- Joins a servo motor to its gearhead and houses the coupling. Distances run forward from the motor's face.
- Motor: 92 mm square flange, 80 mm pilot 3 mm long, four M6 screws on a 100 mm circle at the corners, reaching 12 mm in.
- Gearhead: flat face at 25, with a 46 mm hub standing 3 mm out of it. Four M4 threads lie on a 61.5 mm circle, on the same diagonals, behind a 6.5 mm ring.
- Coupling collar: 40 mm across, turning from 10.5 to 21.5. Its M5 screw lies 12.5 mm from the axis at 16, and is tightened from the side with a 4 mm key after motor and gearhead are joined.
- Carries a 5.6 kg motor and 13.2 N·m.
- Dust and splashes. 3,000 units yearly.

The motor and gearhead must share one axis, so an 80 mm recess and a 46 mm bore register them. The recess is 4 mm deep, so the 3 mm pilot never bottoms and the faces meet. The bore clears the collar by 3 mm.

Sawn 90 mm square bar of 6061 suits both bolt patterns: round toward the gearhead, with corners for the M6 threads. The corners are turned to 115 mm and flare into a 2 mm lip that covers the corners of the motor's flange.

The M4 heads go in first, from the motor's side, down 8 mm counterbores that leave a 6 mm web. M4 × 20 screws then have 7.5 mm of thread in the gearhead.

An 8.5 mm hole from one side, 16 mm ahead of the motor and 10.5 mm above the axis, leads the key to the clamp screw. With the shaft turned 3 to 4° the key lies freely in it. Its M10 mouth takes a plug against splashes.

The model, in build123d:

```python
"""Adapter. z = 0 is the motor's face and z runs toward the motor, so distances forward are negative; y is up."""

import math
from build123d import *

TOP = (Align.CENTER, Align.CENTER, Align.MAX)
PITCH = {3: 0.5, 4: 0.7, 5: 0.8, 6: 1.0, 10: 1.5}
CLEARANCE = {3: 3.4, 4: 4.5, 5: 5.5, 6: 7.0}
EDGE, LEAD_IN = 0.3, 0.5
ADAPTER_L = 25
BOLT_CIRCLE = 61.5
ADAPTER_SCREWS = (45, 135, 225, 315)
HUB_D = 46
MOTOR_PILOT_D, MOTOR_PILOT_L, MOTOR_CIRCLE, MOTOR_SCREWS = 80, 3, 100, (45, 135, 225, 315)
ADAPTER, ADAPTER_CORNER_D, ADAPTER_CONE, ADAPTER_BLEND = 90, 115, 4, 20
LIP_D, LIP_T = 121, 2  # the corners flare to cover the motor's flange
PLUG_Z, PLUG_Y, PLUG_THREAD, PLUG_L, PLUG_MOUTH = -16, 10.5, 10, 8, 11
PLUG_DRILLED, PLUG_TAP_DEPTH = 33, PLUG_L + 2.5
RECESS_L, ADAPTER_COUNTERBORE, ADAPTER_WEB, MOTOR_TAP_DEPTH = MOTOR_PILOT_L + 1, 8, 6, 14
ADAPTER_OUTSIDE = [(ADAPTER - 1, -ADAPTER_L, ADAPTER_BLEND), (ADAPTER_CORNER_D, -ADAPTER_L + ADAPTER_CONE, 1), (ADAPTER_CORNER_D, -LIP_T, 1.5), (LIP_D - 1, -LIP_T),
                   (LIP_D, -LIP_T + LEAD_IN), (LIP_D, -EDGE), (LIP_D - 2 * EDGE, 0)]
ADAPTER_BORE = [(HUB_D + 1.2, -ADAPTER_L), (HUB_D, -ADAPTER_L + 0.6), (HUB_D, -RECESS_L - LEAD_IN), (HUB_D + 1, -RECESS_L), (MOTOR_PILOT_D, -RECESS_L),
                (MOTOR_PILOT_D, -0.6), (MOTOR_PILOT_D + 1.2, 0)]


def polar(r, angle):
    return r * math.cos(math.radians(angle)), r * math.sin(math.radians(angle))


def circle_of(d, angles):
    return [polar(d / 2, a) for a in angles]


def slope(angle):
    return math.tan(math.radians(angle))


def outline(points, plane=Plane.XY):
    """A sketch through (x, y) or (x, y, corner radius)."""
    with BuildSketch(plane) as sketch:
        with BuildLine():
            Polyline(*[p[:2] for p in points], close=True)
        make_face()
        for x, y, radius in [p for p in points if len(p) == 3]:
            fillet(sketch.vertices().sort_by_distance((x, y, 0))[0], radius)
    return sketch.sketch


def section(outside, bore=None):
    """The half section between two contours, or between one and the axis."""
    bore = bore or [(0, z) for d, z, *_ in (outside[0], outside[-1]) if d]
    return outline([(d / 2, *rest) for d, *rest in outside + bore[::-1]], Plane.XZ)


def drilled(d, depth, thread=None, thread_depth=0, mouth=None):
    """A blind hole from z = 0 down, with its 140 degree point, its thread and its countersink."""
    contour = [(0, -depth - d / 2 * slope(20)), (d, -depth)]
    if thread:
        contour += [(d, -thread_depth), (thread, -thread_depth)]
    top = contour[-1][0]
    contour += [(top, (top - mouth) / 2), (mouth, 0)] if mouth else [(top, 0)]
    with BuildPart() as hole:
        revolve(section(contour), Axis.Z)
    return hole.part


def tap_drill_depth(thread, depth):
    return depth + 3 * PITCH[thread]


def tapped(thread, depth):
    return drilled(thread - PITCH[thread], tap_drill_depth(thread, depth), thread, depth)


with BuildPart() as adapter:
    Box(ADAPTER, ADAPTER, ADAPTER_L, align=TOP)
    revolve(section(ADAPTER_OUTSIDE, ADAPTER_BORE), Axis.Z, mode=Mode.INTERSECT)
    with Locations(*circle_of(BOLT_CIRCLE, ADAPTER_SCREWS)):
        CounterBoreHole(CLEARANCE[4] / 2, ADAPTER_COUNTERBORE / 2, ADAPTER_L - ADAPTER_WEB)
    with Locations(*circle_of(MOTOR_CIRCLE, MOTOR_SCREWS)):
        add(tapped(6, MOTOR_TAP_DEPTH), mode=Mode.SUBTRACT)
    with Locations(Plane((-ADAPTER / 2, PLUG_Y, PLUG_Z), z_dir=(-1, 0, 0))):  # the key's way to the clamp screw
        add(drilled(PLUG_THREAD - PITCH[PLUG_THREAD], PLUG_DRILLED, PLUG_THREAD, PLUG_TAP_DEPTH, PLUG_MOUTH), mode=Mode.SUBTRACT)

result = adapter.part
```
